- Purpose: bring a 15 kV cable into a moulded connector, continue its earthed screen, and spread the field where that screen is cut back.
- Datum: the lower open end, heights measured up the cable axis.
- Cable: 22 to 25 mm over its insulation; screen cut at height 25 mm; 8.7 kV to earth.
- Connector's earthed shell: end face at 87.5 mm, with a 51 mm counterbore 12 mm deep. Above it the shell's bore is 48 mm.
- A live part, 29 mm across, ends at height 100 mm.
- Insulating rubber is injected inside this part, above the cut screen, and must not end in a feather edge.
- A 14 AWG earth wire is tied on here.
- Submerged service. 40,000 a year. Stay within 65 mm across.

The part must conduct, grip the cable and flare smoothly to the shell, so it is injected in conductive EPDM.

A 25 mm mouth narrows to a 20 mm bore over 10 mm, and the next 15 mm grip the cable's screen. From height 25 mm the inside opens to 41.6 mm at the shell's end and 48 mm at its step, at about 9° over most of the length. The flare starts with a short 45° step of 1.5 mm, which gives the insulation a blunt edge. Two cores meet there, because neither could pass the narrow bore from the other side.

The wall is 5 mm round the 20 mm bore and 3.2 mm where it meets the shell. A 50.9 mm spigot, 12 mm long, leaves 0.05 mm per side for conductive cement.

Two 4 mm thick tabs with 4.5 mm holes take the wire on either side. They lie in the mould's parting plane.

CAD program (CadQuery, mm):

```python
"""Cable entrance. Z runs up the cable axis, and its zero lies 192 mm above the lower open end."""

from math import radians, tan
import cadquery as cq

AXIS_HEIGHT = 192
WALL = 3.2
LEG_END_Z = -104.5
LEG_BORE = 48
TAIL_D, TAIL_L = 30, 21
TAB_Z, TAB_HOLE_X, TAB_HOLE = -147, 22.5, 4.5
TAB_APEX_X, TAB_ANGLE, TAB_R = 32.5, 38, 6
TAB_T, TAIL_MOUTH_D = 4, 25
LAP, LAP_D, BOND_LINE = 12, 51, 0.05  # the spigot butts on a step in the shield, and is bonded with conductive cement
LAP_TOP_Z = LEG_END_Z + LAP
CABLE_BORE, SCREEN_L, CABLE_LEAD = 20, 25, 10  # one bore stretches over 95 mm2 8.7/15 kV cable to IEC 60502-2
SCREEN_Z = SCREEN_L - AXIS_HEIGHT


def section(*corners):
    """A closed outline; a corner's third number is its radius."""
    points = [corner[:2] for corner in corners]
    outline = cq.Sketch().polygon(points + points[:1])
    for u, v, radius in (corner for corner in corners if len(corner) == 3):
        outline = outline.vertices(cq.selectors.NearestToPointSelector((u, v, 0))).fillet(radius).reset()
    return cq.Workplane("XZ").placeSketch(outline)


STRESS_CONE = [(CABLE_BORE / 2, SCREEN_Z), (CABLE_BORE / 2 + 1.5, SCREEN_Z + 1.5, 2), (LEG_BORE / 2 - WALL, LEG_END_Z, 20),
               (LEG_BORE / 2, LAP_TOP_Z)]


def entrance_room():
    """The inside of the cable entrance: lead-in, seat for the cable's screen, and stress cone."""
    return section((0, -AXIS_HEIGHT), (TAIL_MOUTH_D / 2, -AXIS_HEIGHT), (CABLE_BORE / 2, CABLE_LEAD - AXIS_HEIGHT, 10),
                   *STRESS_CONE, (0, LAP_TOP_Z)).revolve(360, (0, 0, 0), (0, 1, 0))


tab_half = TAB_APEX_X * tan(radians(TAB_ANGLE))
spigot_r = LAP_D / 2 - BOND_LINE

tab_holes = (
    cq.Workplane("XZ", origin=(0, TAB_T, 0))
    .pushPoints([(TAB_HOLE_X, TAB_Z), (-TAB_HOLE_X, TAB_Z)])
    .circle(TAB_HOLE / 2)
    .extrude(2 * TAB_T)
)
tabs = (
    section((0, TAB_Z - tab_half), (TAB_APEX_X, TAB_Z, TAB_R), (0, TAB_Z + tab_half), (-TAB_APEX_X, TAB_Z, TAB_R))
    .extrude(TAB_T)
    .translate((0, TAB_T / 2, 0))
    .faces("<Y or >Y").edges().fillet(0.8)
    .cut(tab_holes)
)
body = section(
    (0, -AXIS_HEIGHT), (TAIL_D / 2, -AXIS_HEIGHT, 1), (TAIL_D / 2, TAIL_L - AXIS_HEIGHT, 20),
    (LEG_BORE / 2, LEG_END_Z), (spigot_r, LEG_END_Z), (spigot_r, LAP_TOP_Z), (0, LAP_TOP_Z),
).revolve(360, (0, 0, 0), (0, 1, 0))

# the roots of the tabs, where they meet the body
tab_roots = cq.selectors.BoxSelector((-20, -TAB_T, TAB_Z - 13), (20, TAB_T, TAB_Z + 13))
entrance = tabs.union(body).edges(tab_roots).fillet(0.6).cut(entrance_room())

result = entrance
```
